A small indoor car steers by skidding, so its tyres grip when driving and slide sideways when it turns on the spot.

Requirements:
- Fits a hard plastic rim 25.5 mm in diameter and 11.4 mm wide. A groove runs round its middle, 4 mm wide at the floor and 0.6 mm deep, with 45 degree sides.
- Goes on by hand, without glue, and stays on.
- Carries the axle 15 to 15.5 mm above the floor.
- Turns inside a round wheel well 32.3 mm in diameter on the same axis.
- Doesn't hide the rim's outer face, and stays within 0.5 mm of its inner edge.
- Bears 52 N for a moment when a hand leans on the car.
- 800,000 a year.

The tyre has to stretch over the rim and then hold by itself, which calls for an elastomer. TPE is moulded on ordinary presses and needs no curing, which suits 800,000 a year.

Its seat is 25.1 mm across, 0.4 mm under the rim, so it sits stretched by 1.6%. A bead 4 mm wide and 0.6 mm high drops into the groove and keeps it from walking off sideways when the car skids.

The outside is 30.5 mm as moulded and about 30.8 mm once stretched. That puts the axle at about 15.4 mm and leaves 0.75 mm to the wheel well. The section is 2.7 mm thick between tread and seat.

The tread is smooth. Both shoulders are rounded to 2.2 mm, so no sharp edge catches when the tyre slides sideways. The outer side stops 0.1 mm short of the rim's face, which stays in view. The mould parts at the inner shoulder and so keeps flash off the tread.

The part in CadQuery (millimetres):

```python
"""Tyre."""

import cadquery as cq

TYRE_D = 30.5
TYRE_W = 11.4
TYRE_SHOULDER = 2.2
TYRE_STRETCH = 0.2  # on the radius; it lifts the tread by 0.15
RIM_D = 25.5
BEAD_W = 4  # groove in the rim
BEAD_H = 0.6


def bead(radius):
    """The seat's line over the bead, from the outer face inward."""
    outer, inner = (BEAD_W - TYRE_W) / 2, -(BEAD_W + TYRE_W) / 2
    return [(radius, outer + BEAD_H), (radius - BEAD_H, outer), (radius - BEAD_H, inner), (radius, inner - BEAD_H)]


seat, face = RIM_D / 2 - TYRE_STRETCH, -0.1
tyre = (
    cq.Workplane("XZ")
    .polyline([(seat, -TYRE_W), (TYRE_D / 2, -TYRE_W), (TYRE_D / 2, face), (seat, face), *bead(seat)])
    .close()
    .revolve(360, (0, 0, 0), (0, 1, 0))
    .edges("%CIRCLE")
    .edges(cq.selectors.RadiusNthSelector(-1))
    .fillet(TYRE_SHOULDER)
)

result = tyre
```
